A drone's motor hangs under a plate, and its shaft rises through the plate to the rotor. Something on the shaft must stop it from dropping through the upper bearing.

- Datum: the upper bearing's top face, with z up the shaft.
- Shaft: 4.00 mm, hardened and ground, up to 3,100 rpm.
- Bearing: 4 x 9 x 4 mm. Only its inner ring turns with the shaft.
- Plate: a 12 mm hole round the shaft, up to z 4.5. Three cooling grooves in the plate's top, 2 mm wide and 1.5 mm deep, run into this hole. The motor is fitted to the plate afterwards.
- Rotor hub: underside at z 11.9.
- Load: the weight of the 75 g rotor and knocks from above. Lift is carried elsewhere.
- End play must be adjustable at assembly.
- Little water should reach the bearing.
- 400 a year.

End play is set by sliding a ring down to the bearing and locking it, so I use a collar with one M3 set screw. Brass turns quickly and does not rust in the rain.

The lowest millimetre is only 5.5 mm across, so that it bears on the inner ring and stays off the still parts of the bearing. Above that the collar widens to 10 mm. In the plate's 12 mm hole this leaves a gap of 1 mm all round, wide enough to turn freely. The spinning shoulder throws off what runs down the shaft. It does not stop what runs along the plate: the three grooves lead rain into the gap and onto the bearing. The collar can't cover the gap, since it comes up through the hole with the motor. So I ask the plate's designer for a rim round the hole, 14 mm across and 1 mm high, with these three grooves stopped outside it. The next groove on either side starts 7 mm from the axis, so the rim can't be wider. The rim's top is then at z 5.5. Water leaves the collar at the foot of its 0.4 mm chamfer. On a collar 6 mm high that is z 5.6, only 0.1 mm above the rim, so I make it 7 mm high. It then throws water off at z 6.6, 1.1 mm above the rim.

The bore is reamed to 4.03 mm, a close sliding fit that keeps the collar true. It is 7 mm high, well below the hub. The screw sits at 3.5 mm, in the wide part, where there are 3 mm of thread. That height lies inside the plate's hole, so the collar is set before the motor goes in.

The model, in CadQuery, is of the collar alone; the rim and the stopped grooves belong to the plate:

```python
"""Shaft collar."""

import cadquery as cq

COLLAR_D, COLLAR_H, COLLAR_SCREW_Z, COLLAR_EDGE, NOSE_D, NOSE_H, SHAFT_FIT = 10, 7, 3.5, 0.4, 5.5, 1, 4.03  # high enough to throw water over the plate's rim

collar = (
    cq.Workplane("XY")
    .circle(NOSE_D / 2).extrude(NOSE_H)  # bears on the inner ring only
    .faces(">Z").workplane()
    .circle(COLLAR_D / 2).extrude(COLLAR_H - NOSE_H)
    .faces(">Z").edges().chamfer(COLLAR_EDGE)
    .faces(">Z").workplane()
    .hole(SHAFT_FIT)
)
screw_hole = cq.Workplane("XZ").center(0, COLLAR_SCREW_Z).circle(3 / 2).extrude(-COLLAR_D)

result = collar.cut(screw_hole)
```
